The stand of a throwing machine rests on two long floor members, one per side. Design this member so that one part serves both sides. Two are needed a year.

Positions are from its front end. All neighbours are 25 mm square aluminium 6063 tubes, flush with it.

- Inner face: cross members centred at 12.5, 987 and 1,444.5 mm.
- Outer face: outriggers centred at 604.5 and 1,444.5 mm, and on one side of the stand also at 987 mm.
- Top: posts at 604.5 and 1,444.5 mm, and a 50° diagonal whose foot covers the first 33 mm.
- Three corner brackets, each held by one M4 screw at mid-height: inner face at 59 mm, outer face at 558 and 1,398 mm.
- Load at the front post: 123 N down and, on the side that carries the brake, 65 N m of braking. The floor may touch only the ends.
- Indoors, dry; two people carry the stand.

The neighbours set a 25 mm square section, and the rear post sets the length, 1,457 mm. I saw it square from 6063-T6 tube with a 2 mm wall, which welds to the other tubes.

If only the ends touch the floor, the bending moment at the front post is about 81.5 N m on the brake's side. Over 1,308 mm³ that is 62 MPa. Next to a weld this alloy keeps about 65 MPa, so 2 mm is enough, but only just. The peak lies just behind the post, where the diagonal gives no relief. The sum leaves out the stand's top rail, which joins the two posts and shares the bending there.

A 2 mm wall holds fewer than three turns of an M4 thread. The bracket screws therefore get rivet nuts, in 6 mm holes countersunk so that the heads sit flush under the brackets. One hole is in the inner face and two are in the outer. Turned over, the same rail fits the other side. Both ends stay open, so it needs no vent for welding.

The model, in CadQuery:

```python
"""Base rail."""

import cadquery as cq

TUBE, TUBE_WALL = 25, 2
HALF = TUBE / 2
X_FRONT = -672
X_POST = -80
X_REAR = 785
BRACKET_HOLE = 34
RIVET_NUT_D = 6
RIVET_NUT_HEAD = 7

X_REAR_BRACKET = X_REAR - TUBE - BRACKET_HOLE
length = X_REAR - X_FRONT
inside = TUBE - 2 * TUBE_WALL

tube = cq.Workplane("YZ").rect(TUBE, TUBE).rect(inside, inside).extrude(length)

result = (
    tube
    .copyWorkplane(cq.Workplane("ZX", origin=(0, HALF, 0)))
    .pushPoints([(0, TUBE + BRACKET_HOLE)])
    .cskHole(RIVET_NUT_D, RIVET_NUT_HEAD, 90, depth=TUBE_WALL)
    .copyWorkplane(cq.Workplane("XZ", origin=(0, -HALF, 0)))
    .pushPoints([(X_POST - BRACKET_HOLE - X_FRONT, 0), (X_REAR_BRACKET - X_FRONT, 0)])
    .cskHole(RIVET_NUT_D, RIVET_NUT_HEAD, 90, depth=TUBE_WALL)
)
```
